Join a seam tracker to the clamp on a welding torch. Both have a flat side in the same plane. With x measured out from the torch's axis and z from the clamp's mid-height, the clamp has M5 threads at (32, 9) and (32, −9). The tracker, which leans by 17°, has them at (64.8, 7.0) and (59.5, −10.3). All are 9 deep and take M5 × 12 screws.

The tracker weighs 0.6 kg, with its centre of mass at (84, −33). Swung at full speed it pulls with 23 N in any direction. Its aim at the seam must not drift, and the part hangs near the arc, in spatter. Keep it light, as it counts against the robot's payload. One per robot, 600 a year.

Both faces lie in one plane, so a flat plate does the work and the hole pattern gives the 17° lean. Nothing has to be bent. The 5.5 holes leave the M5 screws some play: with each pair 18 apart, either joint can turn by 0.25 / 9 = 1.6° each way, so the lean may be 3.2° out. The tracker is therefore calibrated to the torch once all four screws are tight, and again whenever one has been loosened.

It is laser-cut from 5052-H32, 5 thick. A pull of 23 N across the plate, 52 mm out from the clamp's screws, gives 1.2 N m. Across the clamp's two holes 25 mm of width is left, and sees 1.2 / (25 × 25 / 6) × 1,000 = 12 MPa, so the plate stays stiff and far from yielding. The thickness also leaves M5 × 12 screws 7 mm of thread.

The outline is a four-sided plate, 51 long and about 38 high. Its outer edge leans by the same 17° as the tracker's screws and keeps 4.4 mm of metal beside both 5.5 holes.

The model, in CadQuery:

```python
"""Tracker link, drawn flat on XY.

x runs out from the torch's axis, as in the brief. y is the brief's z, but counts from 216 above the clamp's mid-height.
The face on z = 0 bears on the clamp and the tracker.
"""

import cadquery as cq

CLEAR = {3: 3.4, 4: 4.5, 5: 5.5, 6: 6.6, 8: 9, 10: 11, 12: 13.5}

CLAMP_Z = -216
CLAMP_SIDE = 26
LINK_T, LINK_HOLES = 5, [(32, CLAMP_Z + 9), (32, CLAMP_Z - 9)]
TRACKER = cq.Location((89, 0, -229), (0, 1, 0), 17)
TRACKER_THREADS = [(-29, -CLAMP_SIDE, 12), (-29, -CLAMP_SIDE, -6)]
TRACKER_HOLES = [(TRACKER * cq.Location(p)).toTuple()[0][::2] for p in TRACKER_THREADS]
LINK = [(22, CLAMP_Z - 18), (64, CLAMP_Z - 20), (75, CLAMP_Z + 16), (22, CLAMP_Z + 18)]

result = (
    cq.Workplane("XY")
    .polyline(LINK)
    .close()
    .extrude(LINK_T)
    .edges("|Z and (not <X)")
    .fillet(7)
    .edges("|Z and <X")
    .fillet(5)
    .faces(">Z")
    .workplane(origin=(0, 0, 0))
    .pushPoints(LINK_HOLES + TRACKER_HOLES)
    .hole(CLEAR[5])
)
```
